The stator of a 12-tooth servo motor is a 65 mm pack of 0.5 mm sheets, built up in the press. This is the first sheet of each pack: it must finish the magnetic section like the rest, but not cling to the pack before it. The next sheet has six pips, 2 mm across and 0.3 high, on a 93 mm circle from 0° in 60° steps. All sizes are from the axis. The rotor is 56.4 mm across and needs a 0.5 mm gap. The aluminium housing's bore is 100 mm and must grip the pack up to 110 °C; a 4 mm dowel at 90° reaches in to radius 49. An insulator has 2.8 mm pegs on the 93 mm circle at 30°, 150° and 270°. Each tooth carries 0.88 mWb over the pack, and a 2.2 mm winding needle enters between teeth. The pack takes 12 N m. One per motor, 20,000 a year.

It comes off the same die as the rest of the pack, in 0.5 mm M400-50A. At the six pip positions it is pierced with 2 mm holes. The next sheet's pips lock into them, and nothing stands out on the other side to catch the previous pack.

Teeth 8 mm wide carry 0.88 mWb/(8 × 65 mm) = 1.7 T. The motor has 8 poles, so neighbouring teeth peak a third of a period apart, and the yoke between them carries up to 1/√3 of that flux: 0.51 mWb/(5.6 × 65 mm) = 1.4 T at the slots' corners. Slot mouths of 2.8 mm pass the needle with 0.3 mm each side.

The outside is 100.18 mm. Between 20 and 110 °C an aluminium housing outgrows the steel by about 0.10 mm, so the fit stays tight. A notch 4.1 mm wide with its floor at radius 48.8 slides over the dowel with 0.2 mm to spare. The 3 mm peg holes and the pierced holes lie behind teeth, where the iron is deepest.

The model, in build123d:

```python
"""Stator end lamination."""

from math import acos, cos, radians, sin, tan
from build123d import *

STATOR_D = 100
DOWEL_D = 4
SHEET = 0.5
STATOR_BORE = 57.4
SHRINK_FIT = 0.18  # 0.15 to 0.21 in a lot. The housing goes on at 170 C; at 110 C the loosest still holds 200 N m and 4 kN
SLOTS, TOOTH_W, SLOT_OPENING, SLOT_TOP, SLOT_BOTTOM, SLOT_R, SHOULDER_R = 12, 8, 2.8, 30.2, 44, 0.8, 0.3
YOKE_CIRCLE, PEG_HOLE_D, PEG_ANGLES = 93, 3, (30, 150, 270)
INTERLOCK_D, INTERLOCK_H, STATOR_INTERLOCK_COUNT = 2, 0.3, 6  # the die presses each sheet's half-sheared pips into the pits of the one before
NOTCH_W, NOTCH_DEPTH = DOWEL_D + 0.1, 1.2
SLOT_ANGLE = 360 / SLOTS
DOWN = (Align.CENTER, Align.CENTER, Align.MAX)


def polar(radius, angle):
    return radius * cos(radians(angle)), radius * sin(radians(angle))


def ring_of(circle, count, first=0):
    return [polar(circle / 2, first + 360 * k / count) for k in range(count)]


PEG_HOLES = [polar(YOKE_CIRCLE / 2, a) for a in PEG_ANGLES]
STATOR_INTERLOCKS = ring_of(YOKE_CIRCLE, STATOR_INTERLOCK_COUNT)


def rounded_outline(corners):
    """A sketch through corners (x, y, radius)."""
    edges, ends = [], []
    for k, (x, y, r) in enumerate(corners):
        at = Vector(x, y)
        back, on = [(Vector(*corners[i % len(corners)][:2]) - at).normalized() for i in (k - 1, k + 1)]
        half = acos(back.dot(on)) / 2
        ends.append((at + back * (r / tan(half)), at + on * (r / tan(half))))
        if r:
            edges.append(Edge.make_three_point_arc(ends[-1][0], at + (back + on).normalized() * (r / sin(half) - r), ends[-1][1]))
    edges += [Edge.make_line(ends[k - 1][1], ends[k][0]) for k in range(len(ends))]
    with BuildSketch() as outline:
        make_face(edges)
    return outline.sketch


NOTCH_FLOOR = STATOR_D / 2 - NOTCH_DEPTH


def slot_half_width(y, inset=0):
    """From the middle of the slot on +y to its flank."""
    return y * tan(radians(SLOT_ANGLE / 2)) - (TOOTH_W / 2 + inset) / cos(radians(SLOT_ANGLE / 2))


def slot_corners(opening=SLOT_OPENING):
    """The slot on +y, its mouth run out into the bore."""
    half = [(opening / 2, STATOR_BORE / 2 - 2, 0), (opening / 2, SLOT_TOP, 0),
            (slot_half_width(SLOT_TOP), SLOT_TOP, SHOULDER_R), (slot_half_width(SLOT_BOTTOM), SLOT_BOTTOM, SLOT_R)]
    return half + [(-x, y, r) for x, y, r in reversed(half)]


def stator_outline():
    with BuildSketch() as outline:
        Circle((STATOR_D + SHRINK_FIT) / 2)
        Circle(STATOR_BORE / 2, mode=Mode.SUBTRACT)
        with PolarLocations(0, SLOTS, SLOT_ANGLE / 2):
            add(rounded_outline(slot_corners()), mode=Mode.SUBTRACT)
        with Locations(*PEG_HOLES):
            Circle(PEG_HOLE_D / 2, mode=Mode.SUBTRACT)
        with Locations((0, NOTCH_FLOOR)):
            Rectangle(NOTCH_W, 2 * NOTCH_DEPTH, align=(Align.CENTER, Align.MIN), mode=Mode.SUBTRACT)
    return outline.sketch


outline = stator_outline()
interlocks = STATOR_INTERLOCKS
first = True

with BuildPart() as sheet:
    extrude(outline, SHEET)
    if first:
        with Locations(*interlocks):
            Hole(INTERLOCK_D / 2)
    else:
        with Locations(*interlocks):
            Cylinder(INTERLOCK_D / 2, INTERLOCK_H, align=DOWN)
        with Locations(*[(x, y, SHEET) for x, y in interlocks]):
            Cylinder(INTERLOCK_D / 2, INTERLOCK_H, align=DOWN, mode=Mode.SUBTRACT)

result = sheet.part
```
